Each vehicle's two upper laser scanners and its floor camera need holding, and we want a single bracket to serve all three. That makes 180 a year.

Scanner: it hangs below a 2 mm floor plate. The body is 80 × 80 mm and 53 mm high, with two M4 threads in its base, 28 mm to each side of the middle. Its 70 mm window passes up through a 74 mm hole. The beam leaves 21 mm above the body and must lie 14 to 24 mm above the plate's underside. A plug comes out of one side.

Camera: it looks down through a hole in the base plate. The body is 70 × 50 mm, with the same two M4 threads around a lens of 22 mm. Its mounting face belongs 55 to 60 mm above the plate.

Both plates offer M4 threads 56 mm to each side of the middle. The heavier unit weighs 310 g; expect vibration.

One hat-shaped strip serves both jobs. Hung by its feet, it cradles a scanner on its crown; stood on its feet, it carries the camera on top.

The inside is 84 mm wide, which leaves 2 mm on each side of the scanner. The hat is 57 mm high in all. The scanner's body therefore ends 2 mm below the floor plate, with its beam 19 mm above the underside, and the camera's mounting face stands at 57 mm.

The strip is only 36 mm wide, so the scanner's plug comes out freely through the open side. A 24 mm hole in the crown passes the camera's lens and does no harm under a scanner.

It is laser-cut from 2 mm DC01, folded four times and zinc plated. The feet reach 64 mm from the middle, with their holes at 56 mm.

The model, in CadQuery:

```python
"""Sensor bracket."""

import cadquery as cq

CLEAR = {3: 3.4, 4: 4.5, 5: 5.5, 6: 6.6, 8: 9, 10: 11, 12: 13.5}  # clearance holes
HAT_T, HAT_IN, HAT_H, HAT_W, HAT_FOOT = 2, 84, 57, 36, 22  # bracket of scanners and camera
HAT_UNIT_HOLES, HAT_FOOT_HOLES = [(-28, 0), (28, 0)], [(-56, 0), (56, 0)]


def bends(body, corners, radius):
    """Round the bends of a folded sheet at corners (x, z), on both sides of its middle."""
    return (
        body.edges("|Y")
        .filter(lambda e: any(abs(abs(e.Center().x) - x) < 0.01 and abs(e.Center().z - z) < 0.01 for x, z in corners))
        .fillet(radius)
    )


def hat(high):
    """A bracket with its crown on z = 0, and two feet."""
    inner, toe = HAT_IN / 2, HAT_IN / 2 + HAT_FOOT
    x = inner + HAT_T
    path = [(-toe, high - HAT_T), (-x, high - HAT_T), (-x, 0), (x, 0), (x, high - HAT_T), (toe, high - HAT_T)]
    far = [(toe, high), (inner, high), (inner, HAT_T), (-inner, HAT_T), (-inner, high), (-toe, high)]
    bracket = cq.Workplane("XZ").polyline(path + far).close().extrude(HAT_W / 2, both=True)
    bracket = bends(bracket, [(x, high - HAT_T), (inner, HAT_T)], HAT_T)
    bracket = bends(bracket, [(inner, high), (x, 0)], 2 * HAT_T)
    return (
        bracket.copyWorkplane(cq.Workplane("XY", origin=(0, 0, high)))
        .pushPoints(HAT_UNIT_HOLES + HAT_FOOT_HOLES)
        .hole(CLEAR[4])
    )


result = hat(HAT_H).pushPoints([(0, 0)]).hole(24)  # for the camera's lens
```
